- Hangs a vacuum tool from an arm, turns endlessly, and passes five separate air lines across the joint.
- Datum: top face of the fixed housing; heights downward are negative.
- Bearings: two 32008 taper rollers, bore 40, outer cone faces at -14 and -130. A self-locking KM8 locknut above sets them; its friction ring needs no keyway.
- Housing bore between them: 40.4, with air galleries at -46 and every 12.5 below.
- Seal at the housing's lower end, -138: runs on 52.
- Tool: a steel sleeve, bore 35, from -168 to -226, with a 10.2 cross hole at -195.
- Air leaves below the housing through R1/8 fittings, above the sleeve.
- Brake: a caliper on the tool grips a disc, bore 62, under the housing. The disc's screw heads reach down to -147.
- Load: 1.85 kN down, 590 N m bending, 0.77 kN sideways from the brake, whose torque bypasses the shaft. Air to 8 bar.
- Yearly need: 60.

Five lines and a bending load must share a 40 mm shaft, so it is 42CrMo4, turned, drilled in a jig and ground.

Five 8 mm holes stand on a radius of 11 and are drilled from the top, where M10 plugs close them. Opened to 8.5 mm, they keep 4.4 mm of steel between neighbours, and 2.9 mm at the plugs' threads. A 4.5 mm cross hole joins each to its own groove.

Six O-rings of 2.5 mm separate the lines. Their grooves are 36 across, which leaves 2.2 mm to the housing and squeezes the rings by 12%.

Below the bearings a 52 mm collar does three jobs: it supports the lower cone, runs in the seal and gives depth for the R1/8 outlets. The holes end above the stem, so the stem's 35 mm section is solid at the collar: 590,000 / 4,210 = 140 MPa. Sharp corners at the ends of the collar could start a crack and drop the tool: with the 0.1 mm that a turning tip leaves, the stress at the stem would rise more than fourfold, past 560 MPa. So the corner at the lower cone has a radius of 0.8 mm, inside the cone's own 1 mm, and the corner at the stem 0.4 mm, inside the sleeve's 0.5 mm chamfer. Even so the stress at the stem's corner about triples, to 420 MPa; quenched and tempered, the steel yields at 650. Whether a crack starts depends on the swing: each load picked up and set down makes it 210 MPa either side of a mean of 210. A turned shaft of this steel, 900 MPa strong, bears about 320 MPa either way about zero, and so 320 x (1 - 210 / 900) = 245 about that mean. A 10.2 hole across the stem takes an M10 bolt that holds the sleeve up and stops it turning.

CAD program (CadQuery, mm):

```python
"""Swivel shaft. Carries the tool, and five air passages between its O-rings."""

import cadquery as cq

PRESS = 0.04
PITCH = {3: 0.5, 4: 0.7, 5: 0.8, 6: 1, 8: 1.25, 10: 1.5, 12: 1.75, 16: 2, 20: 2.5}
R18 = 9.73
R18_CORE = 8.8
TAPER = {30216: (80, 140, 28.25, 26, 22), 30212: (60, 110, 23.75, 22, 19), 30210: (50, 90, 21.75, 20, 17), 32008: (40, 68, 19, 19, 14.5)}
SWIVEL_SEATS = (-33, -111)
SWIVEL_RELIEF = -16.5
PASSAGES, PASSAGE_Z, PASSAGE_PITCH = 5, -46, 12.5
PASSAGE_R, PASSAGE_TURN, PASSAGE_PLUG, GROOVE_D = 11, 90, 10, 36
SWIVEL_SEAL = (52, 68, 8)
COLLAR_D = SWIVEL_SEAL[0]
COLLAR_Z = -168
OUTLETS_Z = -157
STEM_D = 35
CONE_FILLET, STEM_FILLET = 0.8, 0.4  # at the collar's ends, inside the lower cone's 1 mm corner and the sleeve's 0.5 mm chamfer
CROSS_BOLT_Z = -195
HANGER_Z = -226
PASSAGE_LEVELS = [PASSAGE_Z - k * PASSAGE_PITCH for k in range(PASSAGES)]
ORING_LEVELS = [PASSAGE_Z - (k - 0.5) * PASSAGE_PITCH for k in range(PASSAGES + 1)]


def rod(d, z0, z1):
    return cq.Workplane("XY", origin=(0, 0, z0)).circle(d / 2).extrude(z1 - z0)


def drilled(d, depth):
    """A blind hole down from z = 0, with the drill's point."""
    return (
        cq.Workplane("XZ")
        .polyline([(0, 0), (d / 2, 0), (d / 2, -depth), (0, -depth - 0.3 * d)])
        .close()
        .revolve(360, (0, 0, 0), (0, 1, 0))
    )


def make_ring(bore, outside, width):
    return cq.Workplane("XY").circle(outside / 2).circle(bore / 2).extrude(width)


d, top, shoulder, end = TAPER[32008][0], -2, SWIVEL_SEATS[1] - TAPER[32008][2], HANGER_Z + 2
stem_r, collar_r, seat_r = (STEM_D - 0.04) / 2, COLLAR_D / 2, (d + PRESS) / 2

shaft = (
    cq.Workplane("XZ")
    .moveTo(0, end)
    .lineTo(stem_r - 1, end)
    .lineTo(stem_r, end + 1)
    .lineTo(stem_r, COLLAR_Z - STEM_FILLET)
    .tangentArcPoint((stem_r + STEM_FILLET, COLLAR_Z), relative=False)
    .lineTo(collar_r - 1, COLLAR_Z)
    .lineTo(collar_r, COLLAR_Z + 1)
    .lineTo(collar_r, shoulder - 1)
    .lineTo(collar_r - 1, shoulder)
    .lineTo(seat_r + CONE_FILLET, shoulder)
    .tangentArcPoint((seat_r, shoulder + CONE_FILLET), relative=False)
    .lineTo(seat_r, SWIVEL_SEATS[1])
    .lineTo(d / 2, SWIVEL_SEATS[1] + 2)
    .lineTo(d / 2, top - 1.2)
    .lineTo(d / 2 - 1.2, top)
    .lineTo(0, top)
    .close()
    .revolve(360, (0, 0, 0), (0, 1, 0))
)

grooves = [(z, 3.3, GROOVE_D) for z in ORING_LEVELS] + [(z, 5, GROOVE_D) for z in PASSAGE_LEVELS] + [(SWIVEL_RELIEF, 3, d - 2.4)]
for z, width, root in grooves:
    shaft = shaft.cut(make_ring(root, d + 2, width).translate((0, 0, z - width / 2)))

for k, z in enumerate(PASSAGE_LEVELS):
    turn = PASSAGE_TURN + 360 * k / PASSAGES
    down = [
        drilled(8, top - OUTLETS_Z + 4),
        drilled(PASSAGE_PLUG - PITCH[PASSAGE_PLUG], 80),
        rod(PASSAGE_PLUG, -16, 0),  # tapped for the plug
    ]
    port = [drilled(R18_CORE, 13), rod(R18, -8, 0)]
    tools = [tool.translate((PASSAGE_R, 0, top)) for tool in down]
    tools.append(cq.Workplane("YZ", origin=(PASSAGE_R, 0, z)).circle(4.5 / 2).extrude(d - PASSAGE_R))
    tools += [tool.rotate((0, 0, 0), (0, 1, 0), 90).translate((COLLAR_D / 2, 0, OUTLETS_Z)) for tool in port]
    for tool in tools:
        shaft = shaft.cut(tool.rotate((0, 0, 0), (0, 0, 1), turn))

shaft = shaft.cut(cq.Workplane("YZ", origin=(0, 0, CROSS_BOLT_Z)).circle(10.2 / 2).extrude(STEM_D, both=True))

result = shaft
```
